A pull knob on the side of a metronome selects the bell's setting. Children of eight use it, with two fingertips.

- It goes on the plain end of a steel stem, 2.4 mm in diameter, that comes square out of the case's side and slides 10 mm in and out.
- Pushed right in, the stem ends 4.6 mm outside the wall, measured on its axis. The wall leans: 3.5 mm below the axis it is 0.7 mm further out, and 5.75 mm below it is 1.2 mm further out.
- The knob must not touch the wall when pushed in, and fingertips must still get behind it.
- The folded winding ring passes 5.9 mm from the stem's axis when the key stops with the ring pointing at the knob.
- Pull: up to 10 N. It must not come off or slip in the fingers.
- Bright finish to match the key; 50,000 a year.

The ring allows a radius of 5.9 mm, and the gripping band is 11 mm in diameter. It has 40 fine grooves, and behind it the neck narrows to 5.5 mm. That gives fingertips a 2.75 mm ledge to pull on, so 10 N doesn't depend on friction alone. A band of 11.5 mm would make the ledge 3 mm, but it would leave the ring less than 0.2 mm, and play in the key and the stem, about 0.1 mm each, can use that up, so the ring might rub on it. At 11 mm the gap is 0.4 mm.

The knob takes 3.5 mm of the stem. Its inner face then lies 1.1 mm from the wall on the axis. At the lower edge of the 7 mm collar the leaning wall comes closer and leaves about 0.35 mm. The band starts 2.6 mm further out, so 2.5 mm stays open behind it even at its lowest point.

It is turned from free-cutting brass and chromed. All but the domed end is cut in one chucking; the dome needs a second. The blind bore, 2.35 mm wide and 4 mm deep, is pressed on the stem, so no screw shows.

CAD program (FreeCAD, mm):

```python
"""Knob. Its inner face is at z = 0 and +z points out of the case along the stem; pushed in, the wall is at z = -1.1 on the axis."""

import math

import FreeCAD as App
import Part
from FreeCAD import Vector

STEM_D = 2.4
STEM_IN = 3.5
COLLAR_D, COLLAR_L, NECK_D, NECK_END, KNOB_D, KNOB_END, DOME_END, KNURLS = 7, 1.1, 5.5, 2.6, 11, 4.8, 6.4, 40

DOME_H = DOME_END - KNOB_END
DOME_R = ((KNOB_D / 2) ** 2 + DOME_H**2) / (2 * DOME_H)
DOME_MID = Vector(KNOB_D / 4, 0, DOME_END - DOME_R + math.sqrt(DOME_R**2 - (KNOB_D / 4) ** 2))

outline = Part.makePolygon([
    Vector(0, 0, DOME_END),
    Vector(0, 0, 0),
    Vector(COLLAR_D / 2, 0, 0),
    Vector(COLLAR_D / 2, 0, COLLAR_L),
    Vector(NECK_D / 2, 0, COLLAR_L),
    Vector(NECK_D / 2, 0, NECK_END),
    Vector(KNOB_D / 2, 0, NECK_END),
    Vector(KNOB_D / 2, 0, KNOB_END),
])
dome = Part.Arc(Vector(KNOB_D / 2, 0, KNOB_END), DOME_MID, Vector(0, 0, DOME_END)).toShape()
profile = Part.Face(Part.Wire(outline.Edges + [dome]))
knob = profile.revolve(Vector(0, 0, 0), Vector(0, 0, 1), 360)

# knurl
r = 0.25 * math.sqrt(2) / 2
square = Part.makePolygon([
    Vector(KNOB_D / 2 + r, 0, NECK_END),
    Vector(KNOB_D / 2, r, NECK_END),
    Vector(KNOB_D / 2 - r, 0, NECK_END),
    Vector(KNOB_D / 2, -r, NECK_END),
    Vector(KNOB_D / 2 + r, 0, NECK_END),
])
knurl = Part.Face(square).extrude(Vector(0, 0, 1.5))
knob = knob.cut([knurl.rotated(Vector(0, 0, 0), Vector(0, 0, 1), i * 360 / KNURLS) for i in range(KNURLS)])

stem = Part.makeCylinder(STEM_D / 2 - 0.025, STEM_IN + 0.5)
result = knob.cut(stem)
Part.show(result)
```
